Please design the arm that drives the stone out of the fruit in a hand-held pitter, and forms one handle. Take the pivot axis and inner face as datum, working end toward +y.

- Cup on the other arm, fully shut: mouth centre 60.3 mm from the pivot, 1.7° left of +y; exit centre 59.5 mm, 21.35° right. The exit is 11.5 mm wide.
- Other foot, locked: ends at (−3.2, −109.3). Shut is 3.35° further.
- Open stops: bear on this arm's edges near (−9.6, 2.3) and (9.5, −2.3).
- Pivot screw: shoulder 5.92 x 7.3 mm, head 10 mm. Leave about 0.2 mm of end play.
- Spring: 12.4 mm coil, 9.3 mm bore, 4.5 mm deep; its 1.4 mm leg leaves at 117° and runs toward 27°.
- Storage ring: two strands, 2.3 mm together, through an eye at (8.8, −102.3).

The stone resists with 80 N, or 300 N if jammed. Juice is acid. Yearly need: 100,000.

The punch has to pass through the fruit on a circle about the pivot, so it is an arc of 60 mm radius, 5.8 mm thick and 31 mm long. A straight one would drag sideways. A square hollow in its end leaves four teeth to grip the stone.

Punch and arm are one die casting in aluminium A380, with a small slide for the tip. The alloy's copper is too high for acid food, so a low-copper grade must follow. A 2.2 mm flare joins the punch to a conical boss. Just beyond it, 300 N gives about 116 MPa, against a yield of about 160. The jaw deepens to 8.3 mm behind.

Three features are machined in one set-up: the head's seat, 7.1 mm from the inner face, which sets the play; the 6 mm bore; and the 2.5 mm eye. The pocket round the pivot leaves a hub wall of only 2.1 mm outside it, which is the weak spot under a hard grip, and 1.2 mm between it and the bore.

CAD program (FreeCAD, mm):

```python
"""Punch arm."""

import FreeCAD as App
import Part
from FreeCAD import Vector
from math import atan, cos, degrees, pi, radians, sin, tan

PLATE_T = 5.5
PLATE_DRAFT, EDGE_R = 4, 0.6
BACK_EDGE = [(-13.3, 31.5), (-11.8, 17.5), (-9.4, 1.5), (-2.7, -14.2), (1.9, -23.8), (9.1, -41), (13.9, -55), (17.8, -73)]
FRONT_EDGE = [(20.8, -73), (19, -48), (15.1, -24), (13, -15), (8.8, 0), (5.2, 9.5), (0.5, 23.5), (-3.1, 34)]
JAW_BACK, JAW_FRONT = [(-15.6, 58.5), (-14.5, 48)], [(-6.8, 45.5), (-7.9, 51), (-7.7, 54), (-8.6, 59.4)]
JAW_SWELL = [(12, PLATE_T), (45.5, 8.3), (60, 3.2)]  # (y, z): the narrow jaw deepens behind, to bear a jammed stone
PUNCH_GATE = (186.5, 9.6)
FOOT_X, FOOT_Y = 3.2, -109.3
SHUT_ANGLE = round(2 * degrees(atan(FOOT_X / -FOOT_Y)), 2)  # closing stop: the ends of the feet meet flat
GRIP = [(10.8, -17, 16, 4, 10), (13, -25, 15, 4.3, 11.3), (15.4, -34.5, 13, 4.7, 11.9), (17.4, -45, 9, 5.3, 12),
        (18.9, -58, 4, 5.9, 12), (19.5, -72, 0, 6, 12), (18.7, -86, -5, 5.9, 12), (17.4, -96, -9, 5.8, 12),
        (16.2, -102, -15, 5.9, 11.8), (15.1, -105.6, -29, 6, 11.5), (13.5, -107.9, -52, 5.6, 11), (11.2, -109, -76, 4.5, 9.8),
        (8.3, FOOT_Y, -88, 3.7, 7.8), (5.5, FOOT_Y, -90, 3.1, 5.6), (3.9, FOOT_Y, -89, 2.4, 3.9),
        (FOOT_X, FOOT_Y, SHUT_ANGLE / 2 - 90, 1.5, 2.4)]
GRIP_BLEND_R = 1
SHOULDER_AT, SHOULDER_TURN, SHOULDER_CUT = (11.3, -19), 14, 8
HUB_D, HUB_H, HUB_DRAFT, HUB_BLEND_R = 17.4, 6.8, 3, 0.6
STEP_D, STEP_H, STEP_LEAN, STEP_R = 13, 7.6, 0.25, 0.3
SEAT_D, SEAT_H = 11, 7.1
BEARING_D = 6
BORE_CHAMFER = 0.2
AXIAL_PLAY = 0.2  # between the inner faces: the shoulder is so much longer than the punch arm is thick
SPRING_WIRE = 1.4
SPRING_D = 10.7
SPRING_PITCH = 1.6
SPRING_TURNS = 4.85
ARBOR_D, POCKET_D, POCKET_DEPTH, POCKET_DRAFT, POCKET_R = 8.4, 13.2, 4.7, 4.5, 0.5  # the arbor backs each leg at its root
LEG_ANGLE = (90 - 180 * SPRING_TURNS) % 180  # where a leg leaves the coil, the same in both arms
SLOT_W, SLOT_L, SLOT_AT = 2.4, 5, 3.3
CROWN = 0.3  # the end faces of cup and punch boss are slightly conical, for draft
PUNCH_R, PUNCH_D, PUNCH_FLARE = 60, 5.8, 2.2
BOSS_ANGLE, BOSS_L, BOSS_D, BOSS_END_D, BOSS_R = 7.5, 8.5, 11.5, 8.5, 0.4
JAW_RIB_AT, JAW_RIB_L, JAW_RIB_D, RIB_BULGE = (-11.2, 42.5), 14, 6.8, 0.4
PUNCH_ARC = 29.5
DISH_W, DISH_DEPTH, DISH_LEAN = 5.4, 2.4, 40
EYE_AT, EYE_D = (8.8, -102.3), 2.5
LUG = [(16.5, -99.5), (6, -99.5), (6, FOOT_Y), (14, FOOT_Y)]
LUG_T, LUG_R, LUG_EDGE_R, LUG_BLEND_R = 2.4, 2.8, 0.5, 1.2
SPRING_H = SPRING_TURNS * SPRING_PITCH
LEG_WALL = (SPRING_D + SPRING_WIRE) / 2 + (SPRING_H - AXIAL_PLAY) / 2 * tan(radians(POCKET_DRAFT))  # the leg bears on it

ORIGIN = Vector(0, 0, 0)
X_AXIS, Y_AXIS, Z_AXIS = Vector(1, 0, 0), Vector(0, 1, 0), Vector(0, 0, 1)


def make_line(start, end):
    return Part.LineSegment(start, end).toShape()


def make_spline(points, **tangents):
    curve = Part.BSplineCurve()
    curve.interpolate(points, **tangents)
    return curve.toShape()


def make_outline(corners, radii, inset=0):
    """A closed polygon, drawn in by the inset; a corner with a radius is rounded."""
    bends = []
    for i, corner in enumerate(corners):
        a = (corners[i - 1] - corner).normalize()
        b = (corners[(i + 1) % len(corners)] - corner).normalize()
        half = a.getAngle(b) / 2
        inward = (a + b).normalize()
        r = radii[i] - inset if radii[i] else 0
        tip = corner + inward * (inset / sin(half))
        bends.append((tip + a * (r / tan(half)), tip + inward * (r / sin(half) - r), tip + b * (r / tan(half))))
    edges = []
    for i, (start, middle, end) in enumerate(bends):
        edges.append(make_line(bends[i - 1][2], start))
        if radii[i]:
            edges.append(Part.Arc(start, middle, end).toShape())
    return Part.Wire(edges)


def make_block(corners, radii, height, draft, edge_r=0):
    """A block on the XY plane with drafted sides, its upper edges rounded if edge_r is given."""
    foot = make_outline([Vector(x, y, 0) for x, y in corners], radii)
    top = make_outline([Vector(x, y, height) for x, y in corners], radii, height * tan(radians(draft)))
    block = Part.makeLoft([foot, top], True, True)
    if edge_r:
        block = block.makeFillet(edge_r, [edge for edge in block.Edges if edge.CenterOfMass.z > 0.9 * height])
    return block


def gate_flat(direction, distance):
    """All that lies beyond the flat."""
    beyond = Part.makeBox(PUNCH_R, 4 * PUNCH_R, PUNCH_R, Vector(distance, -2 * PUNCH_R, -PUNCH_R / 2))
    return beyond.rotated(ORIGIN, Z_AXIS, direction)


def make_plate(back, front, swell):
    """The flat part of an arm; back and front end its two edges at the jaw, and swell shapes its outer face there."""
    height = 2 * PLATE_T
    outlines = []
    for z in (0, height):
        inset = z * tan(radians(PLATE_DRAFT))
        a = [Vector(x + inset, y, z) for x, y in back + BACK_EDGE]
        b = [Vector(x - inset, y, z) for x, y in FRONT_EDGE + front]
        outlines.append(Part.Wire([make_spline(a), make_line(a[-1], b[0]), make_spline(b), make_line(b[-1], a[0])]))
    curve = [Vector(0, y, z) for y, z in swell]
    rest = [curve[-1], Vector(0, swell[-1][0], 2 * height), Vector(0, FOOT_Y, 2 * height), Vector(0, FOOT_Y, PLATE_T), curve[0]]
    profile = Part.Face(Part.Wire(
        [make_spline(curve, InitialTangent=Vector(0, 1, 0), FinalTangent=Vector(0, 1, -0.6))]
        + [make_line(p, q) for p, q in zip(rest, rest[1:])]
    ))
    above = profile.extrude(X_AXIS * PUNCH_R).fuse(profile.extrude(X_AXIS * -PUNCH_R)).removeSplitter()
    plate = Part.makeLoft(outlines, True, True).cut(above)
    return plate.makeFillet(EDGE_R, [edge for edge in plate.Edges if edge.CenterOfMass.z > 1 and edge.Length > HUB_D])


def make_grip():
    """The oval rim of a handle, from its sloping shoulder round to the tip of its foot."""
    ovals = []
    for x, y, heading, thickness, breadth in GRIP:
        centre = Vector(x, y, 0)
        across = Vector(-cos(radians(heading)), -sin(radians(heading)), 0)
        oval = Part.Ellipse(centre + Z_AXIS * (breadth / 2), centre + across * (thickness / 2), centre)
        ovals.append(Part.Wire(oval.toShape()))
    cut = SHOULDER_CUT
    notch = [(0, 0), (-cut, -cut), (cut, -cut), (cut, cut), (-cut, cut), (0, 0)]
    shoulder = (
        Part.Face(Part.makePolygon([Vector(-cut, y, z) for y, z in notch]))
        .extrude(X_AXIS * (2 * cut))
        .rotated(ORIGIN, Z_AXIS, SHOULDER_TURN)
        .translated(Vector(*SHOULDER_AT, 0))
    )
    return Part.makeLoft(ovals, True, False, False, 8).cut(shoulder)


def make_pocket():
    """A slot for one leg of the spring, and room for half its coil round an arbor."""
    lean = POCKET_DEPTH * tan(radians(POCKET_DRAFT))
    x, y = SLOT_W / 2, SLOT_L / 2
    slot = (
        make_block([(-x, -y), (x, -y), (x, y), (-x, y)], [2 * POCKET_R] * 4, POCKET_DEPTH, POCKET_DRAFT, POCKET_R)
        .translated(Vector(LEG_WALL - SLOT_W / 2, -SLOT_AT, 0))
        .rotated(ORIGIN, Z_AXIS, LEG_ANGLE)
    )
    groove = make_outline(
        [Vector(ARBOR_D / 2, 0, 0), Vector(POCKET_D / 2, 0, 0), Vector(POCKET_D / 2 - lean, 0, POCKET_DEPTH),
         Vector(ARBOR_D / 2 + lean, 0, POCKET_DEPTH)],
        [0, 0, POCKET_R, POCKET_R],
    )
    return slot.fuse(Part.Face(groove).revolve(ORIGIN, Z_AXIS, 360)).removeSplitter()


def make_lever(back, front, swell):
    """What both arms share: plate, grip, stepped pivot boss and spring pocket."""
    hub = make_outline(
        [Vector(0, 0, 0), Vector(HUB_D / 2, 0, 0), Vector(HUB_D / 2 - HUB_H * tan(radians(HUB_DRAFT)), 0, HUB_H),
         Vector(STEP_D / 2 + STEP_LEAN, 0, HUB_H), Vector(STEP_D / 2, 0, STEP_H), Vector(0, 0, STEP_H)],
        [0, 0, STEP_R, STEP_R, STEP_R, 0],
    )
    lever = make_plate(back, front, swell).fuse(make_grip()).removeSplitter()
    # the long seam between the plate's inner face and the grip
    seam = min(lever.Edges, key=lambda edge: (edge.CenterOfMass - Vector(14, -42, 0)).Length)
    lever = lever.makeFillet(GRIP_BLEND_R, [seam])
    lever = lever.fuse(Part.Face(hub).revolve(ORIGIN, Z_AXIS, 360)).removeSplitter()
    # where the hub meets the plate, above the inner face
    root = [
        edge for edge in lever.Edges
        if 0.1 < edge.CenterOfMass.z < PLATE_T + 0.1
        and max(vertex.Point.Length for vertex in edge.Vertexes) < 0.6 * HUB_D
        and not isinstance(edge.Curve, Part.Line)
    ]
    return lever.makeFillet(HUB_BLEND_R, root).cut(make_pocket())


def make_rib(at, length, width):
    """A pointed half-round rib on the inner face, from its point toward the jaw's end."""
    end = Vector(width / 2, length, 0)
    middle = end * 0.5 + Vector(length, -width / 2, 0).normalize() * RIB_BULGE
    centre = Vector(0, length, 0)
    outline = Part.Wire([Part.Arc(ORIGIN, middle, end).toShape(), make_line(end, centre), make_line(centre, ORIGIN)])
    return Part.Face(outline).revolve(ORIGIN, Y_AXIS, 180).translated(Vector(*at, 0))


def make_dish():
    """The hollow between the four teeth of the tip."""
    w = DISH_W / 2
    return (
        make_block([(-w, -w), (w, -w), (w, w), (-w, w)], [0] * 4, DISH_DEPTH, DISH_LEAN)
        .rotated(ORIGIN, Y_AXIS, -90)
        .translated(Vector(0, PUNCH_R, 0))
        .rotated(ORIGIN, Z_AXIS, BOSS_ANGLE - PUNCH_ARC)
    )


def make_punch():
    """A conical boss and the curved shank, flared at its root and toothed at its tip."""
    root = Vector(0, PUNCH_R, 0)
    boss = make_outline(  # x points along the punch
        [root, root + Vector(0, BOSS_D / 2, 0), root + Vector(CROWN - BOSS_L, BOSS_END_D / 2, 0), root + Vector(-BOSS_L, 0, 0)],
        [0, BOSS_R, BOSS_R, 0],
    )
    disc = Part.Face(Part.Wire(Part.makeCircle(PUNCH_D / 2)))
    disc.Placement = App.Placement(root, App.Rotation(Y_AXIS, Z_AXIS, X_AXIS))
    shank = disc.revolve(ORIGIN, Vector(0, 0, -1), PUNCH_ARC)
    punch = Part.Face(boss).revolve(root, X_AXIS, 360).fuse(shank).removeSplitter()
    flare = [edge for edge in punch.Edges if abs(edge.Length - pi * PUNCH_D) < 0.01 and edge.CenterOfMass.x < 1]
    return punch.makeFillet(PUNCH_FLARE, flare).rotated(ORIGIN, Z_AXIS, BOSS_ANGLE).cut(make_dish())


def make_lug():
    half = make_block(LUG, [0, LUG_R, 0, 0], LUG_T / 2, PLATE_DRAFT, LUG_EDGE_R)
    return half.fuse(half.mirror(ORIGIN, Z_AXIS)).removeSplitter()


arm = (
    make_lever(JAW_BACK, JAW_FRONT, JAW_SWELL)
    .fuse(make_rib(JAW_RIB_AT, JAW_RIB_L, JAW_RIB_D))
    .fuse(make_punch())
    .fuse(make_lug())
    .removeSplitter()
)
# the seam between lug and grip lies farther from the lug's free corner than the lug's own edges
lug_seam = [edge for edge in arm.Edges if 6.5 < (edge.CenterOfMass - Vector(*LUG[1], 0)).Length < 9]
arm = arm.makeFillet(LUG_BLEND_R, lug_seam).cut(gate_flat(*PUNCH_GATE))

seat = Part.makeCylinder(SEAT_D / 2, STEP_H - SEAT_H, Vector(0, 0, SEAT_H))  # the spot face for the screw's head
bore = Part.makeCylinder(BEARING_D / 2, STEP_H)
chamfer = Part.makeCone(BEARING_D / 2, BEARING_D / 2 + BORE_CHAMFER, BORE_CHAMFER, Vector(0, 0, SEAT_H - BORE_CHAMFER))
eye = Part.makeCylinder(EYE_D / 2, 2 * LUG_T, Vector(*EYE_AT, -LUG_T))
arm = arm.cut(seat).cut(bore).cut(chamfer).cut(eye)

result = arm
Part.show(result)
```
